This part closes one side of a toy car's gearbox and holds the axle's outer bearing. 400,000 a year. Datum: axle line; u rear, v up, w outward from the car's middle.

- Gearbox rim at w 14.2, 26.1 × 19.7 mm, with 1.5 mm pegs 1.2 high at (−0.3, −6.9) and (−15.5, 7), and pilots for 1.7 mm screws at (−17.7, 0) and (−2.8, 7). Peg spacing varies by about 0.1 mm.
- Axle 2 mm at (0, 0), 486 rpm, 29 N. The wheel's boss starts at w 17.4.
- Gear pins 1 mm, ending at w 15.3, at (−7.10, 1.99) and (−5.71, −3.69), already fixed at their other end.
- Gears to keep in place: tops at w 11.8 and 14.1 on those pins, and 13.85 on the axle, which pushes out with 15 N.
- A motor's back at w 8.2, (−12, −4.6), to be held; its leads leave at u −15, v −3.2 and −6.
- A side cover's 1.54 mm studs at (4.1, 0) and (−12, 0), to be gripped.

Everything here hangs on where the axle's bearing sits, so the lid takes its place from the peg nearest the axle, in a round 1.52 mm hole. The far peg stands in a slot with 0.2 mm of travel each way. It stops the lid turning but can't fight the spacing. The studs of the side cover get the same pair, in 1.5 mm width so that they grip.

The gear pins are already fixed, so their blind holes are 1.1 mm and only back them up under a shock.

Acetal serves as the bearing itself. A boss through the 1.2 mm plate makes the 2.1 mm bore 3.05 mm long, of which 2.75 mm carries beyond the lead-in: 29 / (2 × 2.75) = 5.3 MPa. It ends at w 17, clear of the wheel.

Inner bosses stop 0.1 mm above two of the gears, and the plate does so for the third. A longer post reaches down to the motor's back. One corner is cut away for the leads. Injection moulding forms all of it along one draw.

CAD program (FreeCAD, mm):

```python
"""Gear lid."""

import math

import FreeCAD as App
import Part
from FreeCAD import Vector

DRAFT = 0.6
LEAD_IN = 0.3  # at bores, pegs and pockets
STUDS = (-12, 4.1)
STUD_D = 1.5
STAGES = ((9, 28, 0.3), (9, 30, 0.3), (9, 25, 0.4))  # pinion, wheel and module
MOTOR_AT, FIRST_GEAR_WAY = (-12, 4.6), -28
PIN_D = 1
PIN_L = 8
PIN_IN = 7.3
PIN_PLAY = 0.1  # in the lid's blind holes: the frame places the pins, and the lid only backs them up
RIM = 14.2
LID_T = 1.2
FLOAT = 0.1
FIRST_Z = (8.7, 9.95, 11.8)
OUTPUT_Z = (11.85, 13.85)
OUTPUT_HUB_R = 1.85
MOTOR_L = 15
MOTOR_FACE = 6.8
CASE_FRONT = -19.6
CASE_REAR = 6.8
CASE_H = 20
CASE_SHOULDER = -1
CASE_TAIL_H = 9.6
CASE_R = 5
AXLE_BORE = 2.1
BEARING_R = 2.2
BEARING_OUT = 17
LID_SCREWS, LID_PEGS, PEG_D, PEG_PLAY = ((-17.7, 0), (-2.8, 7)), ((-15.5, 7), (-0.3, -6.9)), 1.5, 0.02
SLOT_TRAVEL = 0.2  # each way: the lid's holes for the front peg and the front stud are slots that point at the rear ones
LID_NOTCH = (-13.5, -2.3)
SCREW_HOLE_D = 1.9
LID_OUT = RIM + LID_T


def sin(degrees):
    return math.sin(math.radians(degrees))


def cos(degrees):
    return math.cos(math.radians(degrees))


def post(at, radius, tip, root, draft=DRAFT):
    """A round boss or core pin along z, of that radius at its tip."""
    wide = radius + abs(root - tip) * math.tan(math.radians(draft))
    return Part.makeCone(radius, wide, abs(root - tip), Vector(*at, tip), Vector(0, 0, root - tip))


def lead_in(at, d, mouth, inward, deep=LEAD_IN):
    """The chamfer at the mouth of a hole that runs along z, that way."""
    return Part.makeCone(d / 2 + deep, d / 2 - 0.1, deep + 0.1, Vector(*at, mouth), Vector(0, 0, inward))


def case_outline(more=0.0):
    upper = [(CASE_REAR, CASE_TAIL_H / 2), (CASE_SHOULDER, CASE_H / 2), (CASE_FRONT, CASE_H / 2)]
    corners = [Vector(u, v, 0) for u, v in upper + [(u, -v) for u, v in upper[::-1]]]
    radius = CASE_R + more
    arcs = []
    for i, corner in enumerate(corners):
        back = (corners[i - 1] - corner).normalize()
        ahead = (corners[(i + 1) % len(corners)] - corner).normalize()
        half = back.getAngle(ahead) / 2
        inward = (back + ahead).normalize()
        centre = corner + inward * (CASE_R / math.sin(half))
        reach = CASE_R / math.tan(half)
        start = centre + (corner + back * reach - centre).normalize() * radius
        end = centre + (corner + ahead * reach - centre).normalize() * radius
        arcs.append((start, centre - inward * radius, end))
    edges = []
    for i, arc in enumerate(arcs):
        edges.append(Part.LineSegment(arcs[i - 1][2], arc[0]).toShape())
        edges.append(Part.Arc(*arc).toShape())
    return Part.Face(Part.Wire(edges))


CENTRES = [module * (pinion + wheel) / 2 for pinion, wheel, module in STAGES]
FIRST_AT = (MOTOR_AT[0] + CENTRES[0] * cos(FIRST_GEAR_WAY), MOTOR_AT[1] + CENTRES[0] * sin(FIRST_GEAR_WAY))
SPAN = math.hypot(*FIRST_AT)
SECOND_WAY = math.degrees(math.atan2(FIRST_AT[1], FIRST_AT[0]) + math.acos((SPAN**2 + CENTRES[2] ** 2 - CENTRES[1] ** 2) / (2 * SPAN * CENTRES[2])))
SECOND_AT = (CENTRES[2] * cos(SECOND_WAY), CENTRES[2] * sin(SECOND_WAY))
OTHER_MOTOR_AT = (MOTOR_AT[0], -MOTOR_AT[1])


def slot_wire(at, way, radius, z):
    along = Vector(cos(way), sin(way), 0)
    across = Vector(-sin(way), cos(way), 0)
    a = Vector(*at, z) - along * SLOT_TRAVEL
    b = Vector(*at, z) + along * SLOT_TRAVEL
    side = across * radius
    return Part.Wire([
        Part.LineSegment(a - side, b - side).toShape(),
        Part.Arc(b - side, b + along * radius, b + side).toShape(),
        Part.LineSegment(b + side, a + side).toShape(),
        Part.Arc(a + side, a - along * radius, a - side).toShape(),
    ])


def lid_slot(at, toward, d, mouth, inward, deep=LEAD_IN):
    """A slot with a lead-in; it holds a peg or stud across the line to its fellow, and leaves it free along that line."""
    way = math.degrees(math.atan2(toward[1] - at[1], toward[0] - at[0]))
    slot = Part.Face(slot_wire(at, way, d / 2, RIM)).extrude(Vector(0, 0, LID_T))
    wide = slot_wire(at, way, d / 2 + deep, mouth)
    narrow = slot_wire(at, way, d / 2 - 0.1, mouth + inward * (deep + 0.1))
    return slot.fuse(Part.makeLoft([wide, narrow], True, True))


def make_gear_lid():
    """A round hole and a slot set it on the frame's pegs; another such pair grips the panel's studs."""
    (front_peg, rear_peg), (front_stud, rear_stud) = LID_PEGS, [(y, 0) for y in STUDS]
    outline = case_outline(-0.15)
    outline.translate(Vector(0, 0, RIM))
    lid = outline.extrude(Vector(0, 0, LID_T))
    lid = lid.cut(Part.makeBox(10, 10, LID_T + 2, Vector(LID_NOTCH[0] - 10, LID_NOTCH[1] - 10, RIM - 1)))  # lets the other motor's leads out

    posts = [post((0, 0), BEARING_R, BEARING_OUT, LID_OUT)]
    posts += [post(at, 1.3, LID_OUT + 0.9, LID_OUT) for at in (FIRST_AT, SECOND_AT)]
    posts += [post(FIRST_AT, 1.4, FIRST_Z[2] + FLOAT, RIM), post((0, 0), OUTPUT_HUB_R, OUTPUT_Z[1] + FLOAT, RIM)]  # the gears run on these
    posts.append(post(OTHER_MOTOR_AT, 1.1, MOTOR_L - MOTOR_FACE, RIM, 1))  # holds the other motor in its seat
    lid = lid.multiFuse(posts).removeSplitter()

    for at in (FIRST_AT, SECOND_AT):
        lid = lid.cut(Part.makeCylinder((PIN_D + PIN_PLAY) / 2, 5, Vector(*at, PIN_IN + PIN_L + 0.1 - 5)))
    for places, d in ((LID_SCREWS, SCREW_HOLE_D), ([rear_peg], PEG_D + PEG_PLAY), ([rear_stud], STUD_D), ([(0, 0)], AXLE_BORE)):
        for at in places:
            lid = lid.cut(Part.makeCylinder(d / 2, 5, Vector(*at, RIM - 1)))
    mouths = [(FIRST_AT, PIN_D + PIN_PLAY, FIRST_Z[2] + FLOAT, 1), (SECOND_AT, PIN_D + PIN_PLAY, RIM, 1), ((0, 0), AXLE_BORE, OUTPUT_Z[1] + FLOAT, 1)]
    mouths += [(rear_peg, PEG_D, RIM, 1), (rear_stud, STUD_D, LID_OUT, -1, 0.2)]
    for mouth in mouths:
        lid = lid.cut(lead_in(*mouth))
    lid = lid.cut(lid_slot(front_peg, rear_peg, PEG_D + PEG_PLAY, RIM, 1))
    lid = lid.cut(lid_slot(front_stud, rear_stud, STUD_D, LID_OUT, -1, 0.2))
    return lid.removeSplitter()


result = make_gear_lid()
Part.show(result)
```
